Where a robot's shoulder turns, a groove 6 mm wide runs between two 110 mm barrels and must be closed against mist, splashes and fingertips. The still side has a 102 mm seat that holds the closure, and the turning side ends in a flat, greased face, from 90 mm to 110 mm in diameter, on which a seal may rub. The joint turns up to one full turn each way at 180°/s, the drag should stay near 0.1 N·m, and 600 are needed a year.

One moulded NBR ring does three jobs here: it grips, covers and seals. Its bore is 101.5 mm, so it is stretched by 0.5 mm onto the 102 mm seat. That centres it, but presses it on with only about 2.5 N, which at a friction of 0.5 holds 2.5 x 0.051 x 0.5 = 0.06 N·m. It stays put without glue because the lip also pushes the foot against the barrel beside the seat.

From a foot 2 mm wide, an outer shroud reaches across the groove and stops 0.3 mm short of the turning face. It throws off splashes without rubbing. Behind it, a lip about 1 mm thick leans outward and is 0.4 mm longer than the groove, so it bends lightly against the greased face. At about 10 N and a friction of 0.2 the drag is 10 x 0.053 x 0.2 = 0.1 N·m. The same 10 N on the foot, at a friction of 0.5, holds 10 x 0.053 x 0.5 = 0.27 N·m, so the foot must go on dry, with grease on the lip alone.

The outside is moulded at 109.8 mm and grows to about 110.3 mm when stretched on, nearly level with the barrels. The thin lip and undercut section need a mould; they can't be cut from hose.

The part in OpenSCAD (millimetres):

```openscad
// Shoulder seam band.

$fn = 360;

// the band's section
BAND_WALL = 4;
BAND_FOOT = 2;
BAND_STRETCH = 0.5;
LIP_PRESS = 0.4;
SHROUD_GAP = 0.3;

// the shoulder joint
d = 110;
band = 6;
band_seat = d - 2 * BAND_WALL;

bore = band_seat - BAND_STRETCH;
outside = d - 0.2;
shroud = band - SHROUD_GAP;
lip = band + LIP_PRESS;

// Profile points are [diameter, z].
module half_section(profile) {
    polygon([for (p = profile) [p[0] / 2, p[1]]]);
}

// As moulded. Its foot is stretched on the link; behind the shroud a thin greased lip
// bears on the housing's end with about 10 N, a drag of 0.1 N m.
module seam_band() {
    rotate_extrude()
        half_section([
            [bore, 0],
            [outside, 0],
            [outside, shroud],
            [d - 2, shroud],
            [d - 2.4, BAND_FOOT],
            [d - 5.6, BAND_FOOT],
            [d - 3.4, lip],
            [d - 5.2, lip],
            [d - 7.6, BAND_FOOT],
            [bore, BAND_FOOT]
        ]);
}

seam_band();
```
